Large gear of a toy drone's rotor drive. It turns the rotor shaft and also passes the rotor's lift to the bearings.

Heights from the upper bush's flange face, down negative:
- Shaft: 1.5 mm, with a knurled seat of 1.6 mm diameter from -0.7 to -5.5 mm.
- Two bushes with 4 mm flanges face each other, at 0 and -6.2 mm. The gear must keep the shaft between them with a little float.
- Pinion: PA6, 9 teeth, module 0.3, 20°, profile shift +0.3, from 0.4 to -1.5 mm; centres 6.75 mm, ratio 4:1.
- The motor, 8 mm in diameter on the pinion's axis, begins at -1.7 mm.
- A roof lies at 0.8 mm.

Loads: 0.45 N upward; 4.3 mN·m at 8,200 rpm, with peaks of 8 mN·m. It runs dry. Yearly need: 800,000.

Two jobs share one moulding: a thin toothed disc and a long hub. Acetal suits both, as it slides dry on the bush flanges and against a PA6 pinion.

The disc has 36 teeth with a shift of -0.3 to match the pinion. It must pass over the motor, so its 1.5 mm face lies between 0.2 and -1.3 mm and clears the motor by 0.4 mm. That puts its top above the flange, so a recess 8 mm wide and 0.5 mm deep makes room for the bush. A 1 mm web remains.

The hub is 5.9 mm long between flanges 6.2 mm apart, which leaves 0.3 mm of float. Lift presses its top end on the upper flange. Below the disc it is 3.6 mm in diameter and passes beside the motor with almost 1 mm to spare. Its bore of 1.56 mm is pressed over the whole length of the 1.6 mm knurl, which carries the torque without a key.

CAD program (build123d, mm):

```python
"""Gear wheel. z = 0 lies 1.9 mm above the upper bush's flange face."""

import math
from functools import cache
from build123d import *

DRAFT = 1.0
MODULE = 0.3
WHEEL_TEETH = 36
SHIFT = 0.3
BACKLASH = 0.04
KNURL_D = 1.6
BUSH_LONG = 1.5
FLANGE_THICK = 0.4
TOWER_TOP = -8.5
WHEEL_TOP = -1.7
WHEEL_FACE = 1.5
END_FLOAT = 0.3
PRESS = 0.04  # interference of the bore on the shaft's knurl, in diameter
WHEEL_ENDS = (TOWER_TOP + FLANGE_THICK + END_FLOAT / 2, -BUSH_LONG - FLANGE_THICK - END_FLOAT / 2)


def lean(height, draft=DRAFT):
    return abs(height) * math.tan(math.radians(draft))


def outline(corners, z=0.0, inset=0.0):
    """A closed wire at height z through corners (x, y, radius), moved inward by inset."""
    if sum(a[0] * b[1] - b[0] * a[1] for a, b in zip(corners, corners[1:] + corners[:1])) < 0:
        corners = corners[::-1]
    points, turns = [Vector(c[0], c[1], z) for c in corners], []
    for k, (corner, point) in enumerate(zip(corners, points)):
        a, b = (point - points[k - 1]).normalized(), (points[(k + 1) % len(points)] - point).normalized()
        angle = math.atan2(a.cross(b).Z, a.dot(b))
        point = point + Vector(0, 0, 1).cross(a + b) * (inset / (1 + a.dot(b)))
        radius = max(corner[2] - inset * math.copysign(1, angle), 0.15) if corner[2:] and corner[2] else 0
        run = radius * math.tan(abs(angle) / 2)
        bulge = (b - a).normalized() * (radius / math.cos(angle / 2) - radius) if radius else Vector()
        turns.append((point - a * run, point + bulge, point + b * run, radius))
    edges = []
    for (start, middle, end, radius), following in zip(turns, turns[1:] + turns[:1]):
        edges += [Edge.make_three_point_arc(start, middle, end)] if radius else []
        edges.append(Edge.make_line(end, following[0]))
    return Wire(edges)


class Turned(BasePartObject):
    """A section (r, z, radius) revolved about z."""

    def __init__(self, section, mode=Mode.ADD):
        super().__init__(Solid.revolve(Face(outline(section)).rotate(Axis.X, 90), 360, Axis.Z), mode=mode)


class Pin(Turned):
    """A round boss or core of diameter d at z0, drafted toward z1; tip chamfers that end, mouth leads into the other."""

    def __init__(self, d, z0, z1, draft=DRAFT, tip=0.0, mouth=0.0, mode=Mode.ADD):
        r0, r1, way = d / 2, d / 2 - lean(z1 - z0, draft), math.copysign(1, z1 - z0)
        start = [(r0 + mouth, z0), (r0, z0 + way * mouth)] if mouth else [(r0, z0)]
        end = [(r1, z1 - way * tip), (r1 - tip, z1)] if tip else [(r1, z1)]
        super().__init__([(0, z0), *start, *end, (0, z1)], mode=mode)


CUT = Mode.SUBTRACT


def teeth(count, shift):
    """An involute outline with 20 degrees of pressure angle and a tooth on +x."""
    pitch, pressure = MODULE * count / 2, math.radians(20)
    base, tip, root = pitch * math.cos(pressure), pitch + MODULE * (1 + shift) - 0.02, pitch - MODULE * (1.25 - shift)
    involute = lambda r: math.tan(a := math.acos(min(base / r, 1))) - a
    half = lambda r: (MODULE * (math.pi / 2 + 2 * shift * math.tan(pressure)) - BACKLASH) / (2 * pitch) + involute(pitch) - involute(r)
    at = lambda r, angle: Vector(r * math.cos(angle), r * math.sin(angle))
    start, edges = max(base, root), []
    for k in range(count):
        middle = 2 * math.pi * k / count
        rising, falling = ([at(r, middle + side * half(r)) for r in (start, (start + tip) / 2, tip)] for side in (-1, 1))
        gap = [falling[0], *([at(root, middle + half(root)), at(root, middle + 2 * math.pi / count - half(root))] if root < base else []), at(start, middle + 2 * math.pi / count - half(start))]
        edges += [Edge.make_three_point_arc(*rising), Edge.make_line(rising[2], falling[2]), Edge.make_three_point_arc(*falling[::-1]), *(Edge.make_line(a, b) for a, b in zip(gap, gap[1:]))]
    return Face(Wire(edges))


@cache
def make_gear_wheel():
    under = WHEEL_TOP - WHEEL_FACE
    with BuildPart() as part:
        extrude(Pos(0, 0, under) * teeth(WHEEL_TEETH, -SHIFT), WHEEL_FACE, dir=(0, 0, 1))
        Pin(8, WHEEL_TOP, under + 1, draft=10, mode=CUT)
        Pin(3.6, under + 0.5, WHEEL_ENDS[0])
        Pin(3.4, under + 0.5, WHEEL_ENDS[1])
        Pin(KNURL_D - PRESS, *WHEEL_ENDS, draft=0, mouth=0.2, mode=CUT)
    return part.part


result = make_gear_wheel()
```
